Half the rotors of a spraying hexacopter turn anticlockwise seen from above, and each has two of these folding blades, so 18,000 a year. The blade swings on a vertical steel bush, 12 mm in diameter and 12 mm long, 36 mm from the shaft; the bush holds two hub faces 12 mm apart, and between them also go two washers, 24 × 0.6 mm, and a wave washer that works in 0.8 mm. A hub block, 24 mm wide, begins 16.6 mm from the pivot towards the shaft, and its corners must stop the blade about 93 degrees either way; the tip has to stay within 370 mm of the pivot, and the blade lifts up to 73.5 N near 3,600 rpm, may reach 4,400 rpm, and gets wet.

What the washers leave of the fork is 12 - 1.2 - 0.8 = 10 mm, and the root fills it. The root is 32 mm across, so it turns past the hub block with 0.6 mm to spare.

The tip lies 345 mm out. The chord grows to 66 mm at its widest, and the pitch falls from 16.5° inboard to 6.5° at the tip.

Bending is heavy at the neck. With the lift centred about 237 mm from the pivot, the section at 28 mm sees 73.5 N × 0.209 m = 15 N m before the centrifugal pull relieves it. The blade is therefore 11 mm thick there and thins without a step.

Glass-filled nylon is cheap to mould in this number, but so thick a wall would leave voids. Ten holes round the eye core it from below, and four run on as channels between ribs. The top stays smooth. The mould parts along the twisted mean line, with edges at least 0.9 mm thick.

The part in CadQuery (millimetres):

```python
"""Blade CCW."""

import math
import cadquery as cq

ROOT_D = 32
ROOT_T, BLADE_DRAFT = 10, 1  # the root fills the fork between its washers and runs into the neck without a step
ROOT_HOLE = 12.2
BLADE_EDGE = 0.9
BLADE = [(28, 36, 0.48, 5, 11, 0), (42, 44, 0.45, 11, 10.2, 0.3), (60, 55, 0.43, 15, 8, 0.8), (82, 64, 0.42, 16.5, 6, 1.4),
         (110, 66, 0.42, 15, 4.8, 2.1), (130, 64.5, 0.42, 13.5, 4.3, 2.6), (150, 62, 0.43, 12, 4, 3.1), (200, 54, 0.44, 10, 3.6, 4.4), (250, 45, 0.45, 8.5, 3.1, 5.6),
         (295, 37, 0.45, 7.5, 2.6, 6.8), (325, 30, 0.43, 7, 2.2, 7.5), (338, 24, 0.36, 6.5, 1.9, 7.8), (345, 15, 0.2, 6.5, 1.5, 8)]
NECK_TO, EDGE_FROM = 15, 82  # between these the root's flanks thin down to the blade's edges
ROOT_CORES, ROOT_CORE_R, CHANNEL_R, CHANNEL_SKIN, CHANNEL_RUN_OUT = 10, 12, 1.5, 3.2, 15
CHANNELS = [(-11, 58, -10.5, -1.9), (-3.5, 72, -2, 1.2), (3.5, 78, 6.5, 3.6), (11, 76, 15, 4.9)]


def tan(angle):
    return math.tan(math.radians(angle))


def cos(angle):
    return math.cos(math.radians(angle))


def sin(angle):
    return math.sin(math.radians(angle))


def swung(point, angle, about=(0, 0)):
    x, y = point
    return about[0] + x * cos(angle) - y * sin(angle), about[1] + x * sin(angle) + y * cos(angle)


def blade_lines(hand):
    """Upper, mean and lower line of each section, from the leading to the trailing edge; hand 1 turns anticlockwise.
    Both edges are drafted up and down from the mean line, where the mould parts."""
    shares = (0, 0.05, 0.15, 0.3, 0.5, 0.75, 1)
    fullness = (0, 0.5, 0.86, 1, 0.87, 0.5, 0)
    rows = []
    for x, chord, lead, pitch, thick, rise in [(NECK_TO, ROOT_D, 0.5, 0, ROOT_T, 0), *BLADE]:
        foil = min((x - NECK_TO) / (BLADE[2][0] - NECK_TO), 1) ** 0.6
        edge = BLADE_EDGE + (thick - BLADE_EDGE) * max((EDGE_FROM - x) / (EDGE_FROM - NECK_TO), 0) ** 3
        lines = []
        for side in (1, 0, -1):
            lean = abs(side) * edge * tan(BLADE_DRAFT)
            flat = [(chord * (lead - u) + lean * (u - 0.5), foil * 0.14 * chord * (u * (1 - u) - 0.2) + side * (thick - edge) * f / 2) for u, f in zip(shares, fullness)]
            lines.append([cq.Vector(x, hand * y, z + rise + side * edge / 2) for y, z in (swung(p, pitch) for p in flat)])
        rows.append(lines)
    return shares, rows


def blade_cores(hand):
    """The blind holes round the eye, and the channels that fan out along the neck; all have round floors."""
    floor, mouth = ROOT_T / 2 - CHANNEL_SKIN, CHANNEL_R + ROOT_T * tan(BLADE_DRAFT)
    ramp = cq.Vector(1 / tan(CHANNEL_RUN_OUT), 0, -1) * (ROOT_T / 2)
    spots = [cq.Vector(x, hand * y, floor) for x, y in (swung((ROOT_CORE_R, 0), (k - (len(CHANNELS) - 1) / 2) * 360 / ROOT_CORES) for k in range(ROOT_CORES))]
    section = (
        cq.Workplane("YZ")
        .moveTo(-CHANNEL_R, -CHANNEL_R)
        .threePointArc((0, 0), (CHANNEL_R, -CHANNEL_R))
        .lineTo(mouth, -CHANNEL_R - ROOT_T)
        .lineTo(-mouth, -CHANNEL_R - ROOT_T)
        .close()
        .val()
    )
    blind = (
        cq.Workplane("XZ")
        .moveTo(0, 0)
        .threePointArc((CHANNEL_R * sin(45), CHANNEL_R * (cos(45) - 1)), (CHANNEL_R, -CHANNEL_R))
        .lineTo(mouth, -CHANNEL_R - ROOT_T)
        .lineTo(0, -CHANNEL_R - ROOT_T)
        .close()
        .revolve(360, (0, 0), (0, 1))
    )
    cores = cq.Workplane("XY")
    for spot in spots:
        cores = cores.union(blind.translate(spot))
    for spot, (neck, x, y, z) in zip(spots, CHANNELS):
        end = cq.Vector(x, hand * y, z)
        path = [spot, cq.Vector(NECK_TO, hand * neck, floor), end, end + ramp]
        for a, b in zip(path, path[1:]):
            cores = cores.union(cq.Solid.extrudeLinear(section.moved(cq.Location(a)), [], b - a))
    return cores


hand = 1

shares, rows = blade_lines(hand)
sections = [
    cq.Wire.assembleEdges(
        [*[cq.Edge.makeSpline(skin, parameters=list(shares)) for skin in (over, under)],
         *[cq.Edge.makeLine(skin[end], mean[end]) for skin in (over, under) for end in (0, -1)]]
    )
    for over, mean, under in rows
]
lean = ROOT_T * tan(BLADE_DRAFT)

result = (
    cq.Workplane("YZ")
    .polyline([(0, -ROOT_T / 2), ((ROOT_D - lean) / 2, -ROOT_T / 2), (ROOT_D / 2, 0), ((ROOT_D - lean) / 2, ROOT_T / 2), (0, ROOT_T / 2)])
    .close()
    .revolve(180, (0, 0), (0, 1))
    .union(cq.Solid.extrudeLinear(sections[0], [], cq.Vector(-NECK_TO, 0, 0)))
    .union(cq.Solid.makeLoft(sections))
    .cut(blade_cores(hand))
    .cut(cq.Workplane("XY").circle(ROOT_HOLE / 2).extrude(ROOT_T, both=True))
)
```
